- A pipetting head of 2.9 kg slides into a robot from the front on a ledge at each side. This is the right one.
- Datum: x rightward and y rearward from the head's upright axis, z from the bench.
- The head's tongue is hard-anodised aluminium, z = 362 to 367, reaching x = 69.8 and y = ±42. Its top edges have 1.2 mm chamfers at 45°. Below it, the head's side is at x = 65.
- A frame cheek has its inner face at x = 74. Another plate stands behind at y = 48.
- The head's front ear has its back at y = -42. A hand-turned M4 screw at x = 69.5, z = 343 draws it rearward.
- Users insert the head by feel. Once drawn in, it must have no play up or down.
- Loads on this side: 384 N up when tips are pressed on, 221 N down when they are dropped.
- Wiped with 70% ethanol.
- 400 needed a year.

The tongue must slide freely yet end up tight, so the groove is loose along its length and a wedge clamps at the far end. I mill it from 6061 and hard-anodise it against wear from sliding.

- **Groove:** 5.1 mm high for the 5 mm tongue. The mouth opens 2 mm up and down over 8 mm, to catch a head held a little off.
- **Wedge:** a 45° face meets the tongue's rear chamfer. As the thumb screw draws the head in, the wedge presses the tongue onto the floor.
- **Front face:** it stands 0.3 mm behind the ear, so the wedge seats first.
- **Strength:** 4 mm remains between the groove and the cheek. Over about 62 mm of roof contact, 384 N acts 5 mm from the middle of this web: 384 × 5 / (62 × 4² / 6) = 12 MPa in bending.
- **Fixing:** two dowels and two M4 screws from the cheek. The dowels carry 192 N each, or 10 MPa.

Groove, wedge and dowel holes are cut in one set-up, so the head's position follows from the dowels.

CAD program (FreeCAD, mm):

```python
"""Right head ledge. The groove's mouth is flared. Its far end is a wedge, which presses the tongue on the floor as the thumb screws draw the head in."""

import FreeCAD as App
import Part
from FreeCAD import Vector

FRONT = Vector(0, -1, 0)
RIGHT = Vector(1, 0, 0)
SIDES = (-1, 1)
THREAD_PITCH = {2: 0.4, 3: 0.5, 4: 0.7, 5: 0.8, 6: 1, 8: 1, 12: 1}  # M8 and M12 are fine threads
DOWEL = 5  # in reamed holes
CHEEK_X = 74
AXIS_Y = -58
SEAL_Z = 362
SEAL_T = 5
BLOCK_W = 130
BLOCK_D = 84
TONGUE_EDGE = 1.2

AXIS = Vector(0, AXIS_Y, 0)
LEDGE_MID = 69.5
LEDGE_SCREWS = [Vector(CHEEK_X, AXIS_Y + s * 20, 353) for s in SIDES]
THUMB_SCREW = Vector(LEDGE_MID, -BLOCK_D / 2, 343)
LEDGE_PINS = [Vector(CHEEK_X, AXIS_Y + s * 32, 353) for s in SIDES]


def drill(shape, places, out, d, low, high):
    """Holes in a face, low and high measured along its outward direction."""
    for p in places:
        shape = shape.cut(Part.makeCylinder(d / 2, high - low, p + out * low, out))
    return shape


def tap(shape, places, out, d, depth):
    """Blind threads, drilled three pitches deeper."""
    shape = drill(shape, places, out, d, -depth, 0)
    return drill(shape, places, out, d - THREAD_PITCH[d], -depth - 3 * THREAD_PITCH[d], 0)


front, back = 0.3 - BLOCK_D / 2, BLOCK_D / 2 + 5
roof, wedge = SEAL_Z + SEAL_T + 0.1, BLOCK_D / 2 - TONGUE_EDGE + SEAL_Z + SEAL_T  # on the wedge, y + z is constant

inner = BLOCK_W / 2 + 0.3
ledge = Part.makeBox(CHEEK_X - inner, back - front, SEAL_Z + 13 - 335, Vector(inner, front, 335))

corners = [(front, SEAL_Z - 2), (front + 8, SEAL_Z), (back - 9, SEAL_Z), (back, SEAL_Z - 9), (back, wedge - back),
           (wedge - roof - 1, roof + 1), (32, roof + 1), (28, roof), (front + 8, roof), (front, roof + 2)]
points = [Vector(0, y, z) for y, z in corners]
groove = Part.Face(Part.makePolygon(points + points[:1])).extrude(Vector(70, 0, 0))
wedge_top = Vector(35, wedge - roof - 1, roof + 1)
groove = groove.makeFillet(2.1, [e for e in groove.Edges if (e.CenterOfMass - wedge_top).Length < 0.01])
ledge = ledge.cut(groove)

ledge = drill(ledge, [p - AXIS for p in LEDGE_SCREWS], RIGHT, 4, -9, 0)
ledge = drill(ledge, [p - AXIS for p in LEDGE_PINS], RIGHT, DOWEL, -9, 0)
ledge = tap(ledge, [THUMB_SCREW], FRONT, 4, 8)

result = ledge.removeSplitter()
Part.show(result)
```
